A 1.5 kW servo stands upright, shaft down, on a shelf in a robot's base and drives the waist through a toothed belt. We need the part between motor and shelf, and it has to let the fitter tension the belt by at least 2.5 mm each way.

Motor: 90 mm square flange 10 mm thick, 80 mm pilot 2.5 mm high, four 6.6 mm holes on a 100 mm circle, 4.7 kg. Its pulley is 61 mm across, 28 mm pitch radius; peak torque is 14.3 N m.

Shelf: cast aluminium, 11 mm thick, machined flat over 98 mm along the belt and 142 mm across it, centred on the motor. An opening 76 mm wide in its middle lets the pulley through. Everything is lowered in from above by a hatch of 144 × 100 mm, motor and pulley already in place. Yearly: 400.

The belt pulls with 14.3 / 0.028 = 510 N at peak, plus pretension. A flat steel plate carries that: 8 mm S235, laser-cut, tapped in a jig and zinc-plated.

It is 92 × 136 mm, so it passes the hatch. The extra length lies across the belt, and there four slots stand 57 mm from the centre. Washers on them clear the motor's flange by 6 mm, so the fitter can loosen the plate without touching the motor.

Each slot is 6.6 mm wide and 12.6 mm long, which gives an M6 screw (12.6 - 6) / 2 = 3.3 mm each way along the belt, play included. The machined area stops the plate after (98 - 92) / 2 = 3 mm, which is 0.5 mm more than the 2.5 asked. Slots of 10.6 mm would give only 2.3 mm and miss it by 0.2 mm. Four M6 at 11 kN hold 4 × 11 × 0.15 = 6.6 kN by friction, far above the belt's pull.

The motor's screws go into M6 threads in the plate itself, as nuts below it would stand on the shelf and keep the plate from lying flat. The pilot hole is 80.3 mm.

The model, in build123d:

```python
"""J1 motor plate."""

import math
from collections import namedtuple
from build123d import *

ELBOW_OFFSET = 65
LEAD_IN = 0.5
PITCH = {3: 0.5, 4: 0.7, 5: 0.8, 6: 1, 8: 1.25, 10: 1.5, 12: 1.75, 16: 1.5}  # M16 is the fine thread of a cable gland
CLEAR = {3: 3.4, 4: 4.5, 5: 5.5, 6: 6.6, 8: 9, 10: 11, 12: 13.5}
AHEAD = (1, 0, 0)
BACK = (-1, 0, 0)
UP = (0, 0, 1)
Cut = namedtuple("Cut", "kind d depth way points above cored", defaults=(0, 0))
Facing = namedtuple("Facing", "plane outline above")
Spigot = namedtuple("Spigot", "d depth way at clear")
Slot = namedtuple("Slot", "width depth way ends")


def circle_of(pcd, count, first=None):
    first = 180 / count if first is None else first
    return [(pcd / 2 * math.cos(t), pcd / 2 * math.sin(t)) for t in (math.radians(first + 360 * k / count) for k in range(count))]


def corners(u, v, about=(0, 0)):
    return [(about[0] + a * u, about[1] + b * v) for a, b in ((1, -1), (1, 1), (-1, 1), (-1, -1))]


def oblong(u0, u1, v0, v1, r):
    return [(u, v, r) for u, v in corners((u1 - u0) / 2 - r, (v1 - v0) / 2 - r, ((u0 + u1) / 2, (v0 + v1) / 2))]


def at_z(z, spots=((0, 0),)):
    return [(u, v, z) for u, v in spots]


Plug = namedtuple("Plug", "name wide long")  # no plug fits another kind's socket
PLUG_LARGE = Plug("Large plug", 22, 12)
PLUG_MEDIUM = Plug("Medium plug", 16, 10)
PLUG_SMALL = Plug("Small plug", 12, 8)
Motor = namedtuple("Motor", "name frame length flange pilot pcd screw shaft reach torque peak grams lead plug")
SERVO_1500 = Motor("1500 W", 90, 158, 10, 80, 100, 6, 19, 40, 4.8, 14.3, 4700, 10, PLUG_LARGE)
SERVO_750 = Motor("750 W", 80, 128, 10, 70, 90, 6, 19, 40, 2.4, 7.2, 2900, 7, PLUG_MEDIUM)
SERVO_200 = Motor("200 W", 60, 102, 8, 50, 70, 5, 14, 25, 0.64, 1.9, 1200, 6, PLUG_SMALL)
Plate = namedtuple("Plate", "motor thick outline slots screw slant", defaults=(0,))  # the belt runs toward the joint, `slant` degrees above x
SLOT_TRAVEL = 6  # from end to end: 3 each way from a slot's middle, without the screw's play
J2_BELT_SLANT = 60
PLATES = {
    "J1": Plate(SERVO_1500, 8, oblong(-46, 46, -68, 68, 8), corners(30, 57), 6),
    "J2": Plate(SERVO_1500, 6, oblong(-65, 65, -46, 46, 14), corners(55, 22), 6, J2_BELT_SLANT),
    "J3": Plate(SERVO_750, 6, [(53, -32, 9), (53, 32, 9), (-32, 32, 9), (-50, 0, 10), (-32, -32, 9)], [(52, -30), (52, 30), (-50, 0)], 6),
    "J5": Plate(SERVO_200, 6, oblong(-49, 49, -33, 33, 6), corners(40, 22), 4),
}
WAIST_STOP_THICK = 10
SLIDE_OUTER = 165
WAIST_STOP_SCREWS = [(185, v) for v in (-42, -18, 6, 30, 54)]
WAIST_STOP_PLATE = [(SLIDE_OUTER + 3.5, -55, 3), (*WAIST_STOP_SCREWS[0], 13), (*WAIST_STOP_SCREWS[-1], 13), (SLIDE_OUTER + 3.5, 67, 3)]  # holds the slide's lip down
BOTTOM_PLATE, BOTTOM_SCREWS = oblong(-71, 71, -74, 336, 10), [(x, y) for x in (-64, 64) for y in (-60, 67, 195, 322)]
PANEL, PANEL_THICK, PANEL_SCREWS = oblong(-102, 102, -70, 70, 8), 4, [(u, v) for u in (-94, 0, 94) for v in (-63, 63)]
SHEET = 2
Clip = namedtuple("Clip", "name bore beside high")  # where the bundle's middle lies from the screw's seat
CLIP_SMALL = Clip("Small harness clip", 16, 16, 11)
Angle = namedtuple("Angle", "foot leg screws nut")  # a bent bracket for a clip: its two lengths, and the holes in each, from its outer corner
ANGLES = {"Elbow clip bracket": Angle(16, 57, [(11, -9), (11, 9)], (50, 8)), "Forearm clip bracket": Angle(28, 29, [(23, -9), (23, 9)], (22, -8))}
ELBOW_LID, ELBOW_LID_SCREWS = oblong(-36, 150, -42, 42, 12), [(x, y) for x in (-27, 57, 141) for y in (-35, 35)]
ELBOW_CEILING, JUNCTION_THICK = 125, 8
JUNCTION = Plane((144, 0, 87), UP, BACK)  # where the forearm's harness is plugged to the arm's
JUNCTION_SCREWS = [(JUNCTION.origin.X - JUNCTION_THICK / 2, y) for y in (-15, 15)]
ELBOW_ANGLE = Vector(JUNCTION.origin.X, CLIP_SMALL.high + 0.3, ELBOW_OFFSET + CLIP_SMALL.beside / 2)  # on the junction plate's back
SERVICE_PLATE, SERVICE_SCREWS = oblong(-44, 44, -38, 38, 8), corners(37, 31)
Socket = namedtuple("Socket", "long wide")  # half sizes of the part behind the flange
SOCKET_LARGE = Socket(31, 17)
SOCKET_SMALL = Socket(22, 11)
SOCKETS = {"Power socket": (SOCKET_LARGE, (-46, -33)), "Signal socket": (SOCKET_SMALL, (54, -41))}  # on the panel
AIR_INLETS, EARTH_AT = [(8.5, -44), (8.5, -24)], (-81, 4)  # on the panel
AIR_OUTLETS, HAND_SOCKET = [(-21, -15.5), (-21, 15.5)], (-21, 0)  # on the forearm's service plate
Board = namedtuple("Board", "long wide at holes cells", defaults=((),))
BATTERY_BOARD, SIGNAL_BOARD = Board(150, 56, (0, 23), corners(70.5, 23.5), corners(30, 13, (-6, 0))), Board(38, 48, (11, 0), corners(15, 20))
HEAD_BACK = 102
HEAD_PLATE = 10
HEAD_FRONT = 321
HEAD_HIGH = 302
HEAD_SHEET = 2
HEAD_DECK = 12
SPINDLE_AT = 294
LANTERN_D = 30
GAUGE_POSTS = corners(17, 32, (SPINDLE_AT, 0))
GAUGE_SCREWS = corners(16, 16)
GAUGE_PLATE_FRONT = 24
SENSOR_AT = SPINDLE_AT - 24
SENSOR_SCREWS = [(-3.5, -14), (-3.5, 14)]
KEEPERS, CAP_THICK = [(SPINDLE_AT, -23), (SPINDLE_AT, 23)], 3
DECK_SCREWS_Y, CASE_SCREWS_Y, DOOR_SCREWS_X = (-35, 35), (-44, 44), (140, 290)


def half_section(points):
    """The sketch of a turned shape, from (radius, z) corners."""
    return Face(Wire.make_polygon([(r, 0, z) for r, z in points]))


def turned(points, plane=Plane.XY, blends=()):
    """A body of revolution about the plane's normal; blends: (index of a corner, radius)."""
    sketch = half_section(points)
    for k, radius in blends:
        sketch = sketch.fillet_2d(radius, [sketch.vertices().sort_by_distance((points[k][0], 0, points[k][1]))[0]])
    return plane * Solid.revolve(sketch, 360, Axis.Z)


def outline(circles, inset=0.0):
    """The sketch inside a band laid anticlockwise round circles (u, v, radius)."""
    rounds = [(Vector(u, v), r - inset) for u, v, r in circles]
    normals = [math.atan2((b - a).Y, (b - a).X) - math.acos((ra - rb) / (b - a).length) for (a, ra), (b, rb) in zip(rounds, rounds[1:] + rounds[:1])]
    on = lambda k, turn: rounds[k % len(rounds)][0] + Vector(math.cos(turn), math.sin(turn)) * rounds[k % len(rounds)][1]
    edges = []
    for k, leaves in enumerate(normals):
        meets = normals[k - 1]
        edges.append(Edge.make_three_point_arc(on(k, meets), on(k, meets + (leaves - meets) % math.tau / 2), on(k, leaves)))
        edges.append(Edge.make_line(on(k, leaves), on(k + 1, leaves)))
    return Face(Wire(edges))


def cutter(cut):
    """What one cut takes away, from z = 0 down."""
    r, deep = cut.d / 2, cut.depth
    if cut.kind == "tap":
        core, drilled = r - PITCH[cut.d] / 2, deep + 3 * PITCH[cut.d]
        return turned([(0, cut.above), (r, cut.above), (r, -deep), (core, -deep), (core, -drilled), (0, -drilled - core * 0.364)])
    if cut.kind == "ream":
        return turned([(0, cut.above), (r, cut.above), (r, -deep), (r - 0.1, -deep), (r - 0.1, -deep - 1), (0, -deep - 1 - (r - 0.1) * 0.364)])
    if cut.kind == "blind":
        return turned([(0, cut.above), (r, cut.above), (r, -deep), (0, -deep - r * 0.6)])
    if cut.kind == "fit":
        return turned([(0, 0), (r + LEAD_IN, 0), (r, -LEAD_IN), (r, -deep), (0, -deep)])
    return turned([(0, cut.above), (r, cut.above), (r, -deep), (0, -deep)])


def machine(cuts):
    """Takes faces, seats and holes out of the piece that is being built."""
    for cut in cuts:
        if isinstance(cut, Facing):
            extrude(cut.plane * outline(cut.outline), cut.above + 0.5, dir=cut.plane.z_dir, mode=Mode.SUBTRACT)
        elif isinstance(cut, Slot):
            a, b = map(Vector, cut.ends)
            sketch = Plane(a, b - a, cut.way) * outline([(0, 0, cut.width / 2), ((b - a).length, 0, cut.width / 2)])
            extrude(sketch, cut.depth, dir=-Vector(cut.way), mode=Mode.SUBTRACT)
        elif isinstance(cut, Spigot):
            r = cut.d / 2
            waste = [(r - LEAD_IN, 0), (r, -LEAD_IN), (r, -cut.depth), (cut.clear / 2, -cut.depth), (cut.clear / 2, 0)]
            add(turned(waste, Plane(cut.at, z_dir=cut.way)), mode=Mode.SUBTRACT)
        else:
            tool = cutter(cut)
            add([Plane(p, z_dir=cut.way) * tool for p in cut.points], mode=Mode.SUBTRACT)


Flat = namedtuple("Flat", "outline thick holes windows cuts", defaults=((), ()))


def sized(spots, d):
    return [(u, v, d) for u, v in spots]


def board_spots(board):
    return [(board.at[0] + u, board.at[1] + v) for u, v in board.holes]


def motor_plate(joint):
    plate = PLATES[joint]
    motor, (du, dv) = plate.motor, circle_of(SLOT_TRAVEL, 1, plate.slant)[0]
    slots = [[(u - du, v - dv, CLEAR[plate.screw] / 2), (u + du, v + dv, CLEAR[plate.screw] / 2)] for u, v in plate.slots]
    return Flat(plate.outline, plate.thick, [(0, 0, motor.pilot + 0.3)], slots, [Cut("thread", motor.screw, plate.thick, UP, at_z(plate.thick, circle_of(motor.pcd, 4)))])


def socket_screws(socket, at=(0, 0)):
    return [(at[0] + way * (socket.long + 7), at[1]) for way in (-1, 1)]


def socket_outline(socket, more_long, more_wide, r, at=(0, 0)):
    return [(u, v, r) for u, v in corners(socket.long + more_long - r, socket.wide + more_wide - r, at)]


SOCKET_SCREWS = [spot for socket in SOCKETS.values() for spot in socket_screws(*socket)]
JUNCTION_TOP = ELBOW_CEILING - JUNCTION.origin.Z
ANGLE_THREADS = [(ELBOW_ANGLE.Z - JUNCTION.origin.Z + z, ELBOW_ANGLE.Y + y) for y, z in ANGLES["Elbow clip bracket"].screws]
FLATS = {
    **{f"{joint} motor plate": motor_plate(joint) for joint in PLATES},
    "Bottom plate": Flat(BOTTOM_PLATE, SHEET, sized(BOTTOM_SCREWS, CLEAR[4])),
    "Connector panel": Flat(PANEL, PANEL_THICK, sized(PANEL_SCREWS, CLEAR[4]) + sized(AIR_INLETS, 12.3) + sized(board_spots(BATTERY_BOARD), 4.2),
                            [socket_outline(socket, 0.3, 0.3, 2, at) for socket, at in SOCKETS.values()], [Cut("thread", 4, PANEL_THICK, UP, at_z(PANEL_THICK, [*SOCKET_SCREWS, EARTH_AT]))]),
    "Elbow lid": Flat(ELBOW_LID, SHEET, sized(ELBOW_LID_SCREWS, CLEAR[4])),
    "Service plate": Flat(SERVICE_PLATE, SHEET, sized(SERVICE_SCREWS, CLEAR[4]) + sized(AIR_OUTLETS, 12.3) + sized([HAND_SOCKET], 8.3) + sized(board_spots(SIGNAL_BOARD), 4.2)),
    "Gauge motor plate": Flat(oblong(SENSOR_AT - 10, SPINDLE_AT + GAUGE_PLATE_FRONT, -39, 39, 5), 4, [(SPINDLE_AT, 0, LANTERN_D + 0.4), *sized(GAUGE_POSTS, CLEAR[4])], (),
                              [Cut("thread", 3, 4, UP, [(SPINDLE_AT + u, v, 4) for u, v in GAUGE_SCREWS]),
                               Cut("drill", CLEAR[3], 4, UP, [(SENSOR_AT + u, v, 4) for u, v in SENSOR_SCREWS])]),
    "Bearing cap": Flat([(*KEEPERS[0], 5.5), (SPINDLE_AT + 1, 0, 18), (*KEEPERS[1], 5.5), (SPINDLE_AT - 1, 0, 18)], CAP_THICK, [(SPINDLE_AT, 0, 27), *sized(KEEPERS, CLEAR[4])]),
    "Waist stop plate": Flat(WAIST_STOP_PLATE, WAIST_STOP_THICK, sized(WAIST_STOP_SCREWS, CLEAR[10])),
    "Junction plate": Flat(oblong(-36, JUNCTION_TOP, -22, 27.5, 2), JUNCTION_THICK, (), [socket_outline(SOCKET_SMALL, 0.3, 0.3, 2)], [
        Cut("thread", 4, JUNCTION_THICK, UP, at_z(JUNCTION_THICK, socket_screws(SOCKET_SMALL) + ANGLE_THREADS)),
        Cut("tap", 4, 11, AHEAD, [(JUNCTION_TOP, y, JUNCTION_THICK / 2) for _, y in JUNCTION_SCREWS])]),
}
CASE_START = HEAD_BACK + HEAD_PLATE
DECK_MIDDLE = (HEAD_HIGH - HEAD_DECK) / 2
HEAD_FRAME_SCREWS, CASE_SCREWS, DOOR_SCREWS = ([(u, z) for u in row for z in (-DECK_MIDDLE, DECK_MIDDLE)] for row in (DECK_SCREWS_Y, CASE_SCREWS_Y, DOOR_SCREWS_X))
FLATS["Head door"] = Flat(oblong(CASE_START + 0.3, HEAD_FRONT - HEAD_SHEET - 0.3, -HEAD_HIGH / 2, HEAD_HIGH / 2, 1), HEAD_SHEET, sized(DOOR_SCREWS, CLEAR[4]))
flat = FLATS["J1 motor plate"]

with BuildPart() as plate:
    extrude(outline(flat.outline), flat.thick, dir=UP)
    for u, v, d in flat.holes:
        with Locations((u, v, flat.thick)):
            Hole(d / 2, flat.thick)
    for window in flat.windows:
        extrude(outline(window), flat.thick, dir=UP, mode=Mode.SUBTRACT)
    machine(flat.cuts)

result = plate.part
```
